A robot's forearm is a hollow cover in two halves, split lengthwise; this is the half towards the body. From the elbow's axis, which runs fore and aft: a servo of 40 × 20 × 25 mm lies inside with its output on the axis and 30 mm of its length below it, and has an M2 thread in its front face 13 mm down and 6.5 mm towards the body. The upper arm's two ears, 38 mm apart, swing past through 100 degrees. They carry the servo on the axis, by a 20 mm disc on its output in front and a 5.85 mm sleeve behind. A springy flat cable, 6 mm wide, comes from the upper arm on the outer side, winds round the servo's head at a radius of 13.5 mm as the elbow bends, and forms a loop round the servo's tail, 5 mm behind the middle, down to 52 mm. At 92 mm the hand's neck, 14 × 22 mm and 2.1 mm long, ends in a 16 × 32 mm flange inside. The servo reacts with up to 0.8 N m. Front and back are the left arm's; the right arm takes the same part turned half round. Indoors; 100 a year.

The half has to grip a servo, guide a cable and trap a hand, all inside a slim arm. That means many small ribs at different angles, which sintered PA12 gives with no tool.

The whole arm is 30 × 50 mm with 2 mm walls. At the top it narrows to a tongue 37 mm wide, which runs between the ears with 0.5 mm on each side.

Two cross ribs, 13 mm apart, hold the servo's sides. Against 0.8 N m they carry about 800/13 = 62 N. One screw in the front wall fixes the servo to this half. Rails keep the cable's loop in its lane, and a short rib holds the fold of its fixed end 0.8 mm from the servo.

Three bosses take tapping screws from the other half, 50 and 74 mm down and clear of the loop. Each stands 1 mm proud and enters a socket, which lines up the halves. The end wall closes round the hand's neck, so the hand needs no screw.

The part in CadQuery (millimetres):

```python
"""Forearm inner."""

import math
import cadquery as cq

FOREARM = 92
ELBOW_RANGE = (0, 100)
ARM_WALL = 2
PLAY = 0.25
ARM_T, ARM_W, ARM_EDGE = 30, 50, 7
TONGUE_W = 37
FORE_BOLTS = [(14, -50), (-14, -50), (0, -74)]
WRIST = (14, 22)
CUFF_SEAM, SEAM_W, SEAM_DEPTH = 10, 1.2, 0.6  # the line round the forearm, above the wrist
ELBOW_SEAT = 4  # two screws hold the elbow servo's front
FLEX_T = 0.2
FLEX_LANE = 7
ELBOW_LANE_Y = 5
LANE_X = ARM_T / 2 - ARM_WALL
RAIL_T = 1
DRUM_R = 13.5
DRUM_T = 1.5
ELBOW_DRUM_END = 50
MOUTH_Z, PINCH_Z, PINCH_GAP, LOOP_Z = -11, -13, 0.8, -40  # where the lane begins; the rib behind the fold of the loop's fixed end; the loop's foot at its highest
PILOT_22 = 1.7
SERVO_W = 20
SERVO_L = 40
LOW_SERVO_H = 25
SERVO_CORNER = 4
SERVO_TAIL = SERVO_L - SERVO_W / 2
SERVO_HOLES = [(s * 6.5, y) for s in (1, -1) for y in (-13, -26.5)]
ELBOW_BOLTS = SERVO_HOLES[::2]
DISC_D = 20
BUSH_BORE = 6


def across(y):
    """The upright plane at y, with x to the right, y up and its normal to the front."""
    return cq.Workplane("XZ", origin=(0, y, 0))


def pins(plane, points, d, length):
    """Round bosses or holes that start on a plane and run along its normal."""
    return plane.pushPoints(points).circle(d / 2).extrude(length)


def slab(bottom, wall=0):
    """A length of arm that is round about the axis at its top."""
    r, low, corner = ARM_T / 2 - wall, bottom + wall, ARM_EDGE + 1 - wall
    return (
        cq.Workplane("XZ")
        .moveTo(r, 0)
        .threePointArc((0, r), (-r, 0))
        .lineTo(-r, low + corner)
        .tangentArcPoint((-r + corner, low), relative=False)
        .lineTo(r - corner, low)
        .tangentArcPoint((r, low + corner), relative=False)
        .close()
        .extrude(ARM_W / 2 - wall, both=True)
        .faces("|Y")
        .edges()
        .fillet(ARM_EDGE - wall)
    )


def servo_ribs(height, held, rows):
    """Ribs that close round a servo of that height, and round what is screwed to it out to the width held."""
    ribs = (
        cq.Workplane()
        .pushPoints([(0, 0, z) for z in rows])
        .box(ARM_T, ARM_W, ARM_WALL)
        .cut(cq.Workplane().box(SERVO_W, held + PLAY, 2 * SERVO_L))
    )
    ends = [
        (0, s * (height / 2 - 1.5), z)
        for z in (SERVO_W / 2 + 0.1 + 5 / 2, -SERVO_TAIL - 0.1 - 5 / 2)
        for s in (1, -1)
    ]
    return ribs.union(cq.Workplane().pushPoints(ends).box(ARM_T, ARM_WALL, 5))


def flex_feed(angle):
    """The length of flex that a joint winds on its drum in so many degrees."""
    return (DRUM_R + FLEX_T / 2) * math.radians(angle)


def drum_sector(y, end, low, high, width):
    """A part of a ring round a joint's axis, from the outer side of the arm to so many degrees past its top."""
    return (
        cq.Workplane("YZ")
        .moveTo(y, (low + high) / 2)
        .rect(width, high - low)
        .revolve(90 + end, (0, 0, 0), (1, 0, 0))
        .rotate((0, 0, 0), (0, 1, 0), -end)
    )


def flex_lane(ribs, y, end, turn):
    """The ribs with the flex's lane through them: the drum, rails for both legs of the loop, and the rib that holds the fold of its fixed leg. The other leg slides on the outer side."""
    width, foot = FLEX_LANE + 2 * RAIL_T, LOOP_Z - flex_feed(turn) / 2 + LANE_X - 4
    servo = (
        cq.Workplane()
        .box(SERVO_W + PLAY, 2 * ARM_W, SERVO_W + PLAY)
        .edges("|Y")
        .fillet(SERVO_CORNER + PLAY / 2)
    )

    def run(x, w):
        return cq.Workplane(origin=(0, y, foot)).box(x, w, MOUTH_Z - foot, centered=(True, True, False))

    pinch = cq.Workplane(origin=(-(SERVO_W / 2 + PINCH_GAP + ARM_WALL), y, PINCH_Z)).box(2 * ARM_WALL, width, ARM_WALL)
    return (
        drum_sector(y, end + 10, DRUM_R - DRUM_T, DRUM_R, FLEX_LANE + 2 * ARM_WALL)
        .cut(servo)
        .union(ribs)
        .union(run(ARM_T, width))
        .cut(run(SERVO_W + 2 * PLAY, width))
        .cut(run(ARM_T, FLEX_LANE))
        .union(pinch)
    )


def inner_half(whole, bolts):
    """The inner side of an arm's cover. Its bosses take the screws and enter sockets in the outer side's."""
    outer = cq.Workplane().box(ARM_T, 2 * ARM_W, 3 * FOREARM, centered=(False, True, True))
    return (
        whole.cut(outer)
        .union(pins(cq.Workplane("YZ"), bolts, 5.5, 1))
        .cut(pins(cq.Workplane("YZ", origin=(1, 0, 0)), bolts, PILOT_22, -10))
    )


def ear_ways(more):
    """What the upper arm's ears sweep beside the forearm's tongue."""
    straight = (
        cq.Workplane()
        .box(2 * ARM_T, ARM_W / 2, 2 * ARM_T, centered=(True, False, False))
        .translate((0, 0, -ARM_T / 2 - 0.6 - more))
    )
    bent = (
        cq.Workplane()
        .box(ARM_T + 1.2 + 2 * more, ARM_W / 2, ARM_T, centered=(True, False, False))
        .rotate((0, 0, 0), (0, 1, 0), -ELBOW_RANGE[1])
    )
    return straight.union(bent).translate((0, TONGUE_W / 2 - more, 0)).mirror("XZ", union=True)


def forearm_cover():
    ribs = servo_ribs(LOW_SERVO_H, LOW_SERVO_H, [PINCH_Z, -26])
    room = (
        slab(-FOREARM, ARM_WALL)
        .cut(ear_ways(ARM_WALL))
        .cut(flex_lane(ribs, ELBOW_LANE_Y, ELBOW_DRUM_END, ELBOW_RANGE[1] - ELBOW_RANGE[0]))
        .cut(pins(cq.Workplane("YZ", origin=(-ARM_T / 2, 0, 0)), FORE_BOLTS, 8, ARM_T))
        .cut(pins(across(-LOW_SERVO_H / 2), ELBOW_BOLTS, 7, ARM_W / 2))
    )
    seam_core = (
        cq.Workplane(origin=(0, 0, CUFF_SEAM - FOREARM))
        .box(ARM_T - 2 * SEAM_DEPTH, ARM_W - 2 * SEAM_DEPTH, SEAM_W, centered=(True, True, False))
        .edges("|Z")
        .fillet(ARM_EDGE - SEAM_DEPTH)
    )
    seam = (
        cq.Workplane(origin=(0, 0, CUFF_SEAM - FOREARM))
        .box(ARM_T + 2, ARM_W + 2, SEAM_W, centered=(True, True, False))
        .cut(seam_core)
    )
    wrist = (
        cq.Workplane(origin=(0, 0, -FOREARM))
        .box(WRIST[0] + PLAY, WRIST[1] + PLAY, 2 * ARM_WALL, centered=(True, True, False))
        .edges("|Z")
        .fillet(4)
    )
    return (
        slab(-FOREARM)
        .cut(ear_ways(0))
        .cut(room)
        .cut(pins(across(-LOW_SERVO_H / 2 - 1), [(0, 0)], DISC_D + 1, 10))
        .cut(pins(across(LOW_SERVO_H / 2 + 1), [(0, 0)], BUSH_BORE + 1, -10))
        .cut(pins(across(-LOW_SERVO_H / 2), ELBOW_BOLTS, 2.5, ELBOW_SEAT))
        .cut(pins(across(-LOW_SERVO_H / 2 - ELBOW_SEAT), ELBOW_BOLTS, 4.5, ARM_WALL))
        .cut(drum_sector(ELBOW_LANE_Y, ELBOW_DRUM_END, DRUM_R, ARM_T / 2 + 1, FLEX_LANE))
        .cut(seam)
        .cut(wrist)
    )


result = inner_half(forearm_cover(), FORE_BOLTS)
```
